- Job: lead a 20 mm cable bundle through the middle of a wall robot's swivel joint, and keep the gear grease away from it.
- Datum: the underside of the base's roof, z = 0, with z pointing out of the wall.
- Base: bore Ø50 from z = 0 to 20, its lower mouth countersunk; four M5 threads, 10 deep, on a 64 mm circle in the underside.
- Reducer and gear: bore of Ø54 from z = 20 to 115. Up to z = 65 it stands still; above that it turns at up to 1,100 rpm.
- Turret: carries a rotary seal 50 × 72 × 8 at z = 127 to 135, lip near z = 129. Above it is a Ø56 hole that ends at z = 139, where the cables fan out.
- Motion: the turret swings ±90° at 180°/s; the bundle twists inside.
- Grease outside, air at 2 kPa inside.
- 400 a year.

The tube stands still while gear and turret turn round it, so it is fixed to the base and only guided there. A 5 mm flange of Ø76 lies under the roof on four M5 screws. The Ø49.96 body fits the Ø50 bore and leaves 2 mm all round inside the reducer and its spinning gear.

It ends at z = 139, flush with the turret's hole and 10 mm past the seal's lip. An O-ring groove, 2 mm wide at z = 9 to 11, closes the static joint inside the base's bore.

The 42 mm bore gives the 20 mm bundle room to twist. Both mouths are eased by 1.5 mm, because the cables rub there.

The tube goes in from below, against the seal's lip. A lead-in of 0.5 mm at 45° would only come down to Ø48.96, where a 50 mm seal asks for a slim taper from about Ø46.5; it could fold the lip and let grease through. So the last 5 mm outside taper at 20°, to Ø46.3, and the corner at the taper's foot is polished round. The full diameter still reaches 5 mm past the lip. A 44 mm bore would have an eased mouth of Ø47, wider than the taper's end; with 42 mm the mouth is Ø45 and keeps a rim of 0.65 mm.

I turn it from C45. The lip slides at only π × 50 mm × 0.5 rev/s = 0.08 m/s, so the track isn't hardened. But turning marks would wear the lip and carry grease past it, so the track is ground without feed from z = 124 to 134, to Ra 0.2 to 0.8 µm. Blackening protects it without building up on the fit.

The part in FreeCAD (millimetres):

```python
"""Cable tube. Here z starts at the base's back face, on the wall: the underside of the base's roof, z = 0 in the brief, is at z = 95."""

import math
import FreeCAD as App
import Part
from FreeCAD import Vector

LEAD_IN = 0.5
SLIP = 0.04  # comes off a spigot's diameter
CLEAR = {3: 3.4, 4: 4.5, 5: 5.5, 6: 6.6, 8: 9, 10: 11, 12: 13.5, 16: 17.5}


def polar(r, angle):
    return r * math.cos(math.radians(angle)), r * math.sin(math.radians(angle))


def bolt_circle(d, count, start=0):
    return [polar(d / 2, start + 360 * k / count) for k in range(count)]


def turned(profile):
    """A revolve of (diameter, z) points about Z."""
    points = [Vector(d / 2, 0, z) for d, z in profile]
    section = Part.Face(Part.makePolygon(points + points[:1]))
    return section.revolve(Vector(0, 0, 0), Vector(0, 0, 1), 360)


GLANDS = {1: (1.3, 0.78), 1.5: (2, 1.15), 2: (3, 1.5)}  # an O-ring's cord: width and depth of its groove, for 20 to 25% of squeeze

BASE_ROOF = 95
TUBE_D, TUBE_BORE = 50, 42
TUBE_TAPER, TUBE_TIP = 5, 46.3  # length and end diameter of the 20 degree taper that enters the seal's lip
TURRET_FLOOR = 234

FLANGE_D = 76
FLANGE_Z = BASE_ROOF - 5
BORE_EDGE = 1.5

outer = turned([
    (0, FLANGE_Z),
    (FLANGE_D - 2 * LEAD_IN, FLANGE_Z),
    (FLANGE_D, FLANGE_Z + LEAD_IN),
    (FLANGE_D, BASE_ROOF - LEAD_IN),
    (FLANGE_D - 2 * LEAD_IN, BASE_ROOF),
    (TUBE_D - SLIP, BASE_ROOF),
    (TUBE_D - SLIP, TURRET_FLOOR - TUBE_TAPER),
    (TUBE_TIP, TURRET_FLOOR),
    (0, TURRET_FLOOR),
])

bore = turned([
    (0, FLANGE_Z),
    (TUBE_BORE + 2 * BORE_EDGE, FLANGE_Z),
    (TUBE_BORE, FLANGE_Z + BORE_EDGE),
    (TUBE_BORE, TURRET_FLOOR - BORE_EDGE),
    (TUBE_BORE + 2 * BORE_EDGE, TURRET_FLOOR),
    (0, TURRET_FLOOR),
])

# O-ring groove round the spigot
width, depth = GLANDS[1.5]
d = TUBE_D - 2 * depth
low, high = BASE_ROOF + 10 - width / 2, BASE_ROOF + 10 + width / 2
groove = turned([(d, low), (d + 4, low), (d + 4, high), (d, high)])

# Screw holes through the flange
holes = [Part.makeCylinder(CLEAR[5] / 2, 7, Vector(x, y, FLANGE_Z - 1)) for x, y in bolt_circle(64, 4, 45)]

result = outer.cut(bore).cut(groove)
for hole in holes:
    result = result.cut(hole)
result = result.removeSplitter()

Part.show(result)
```
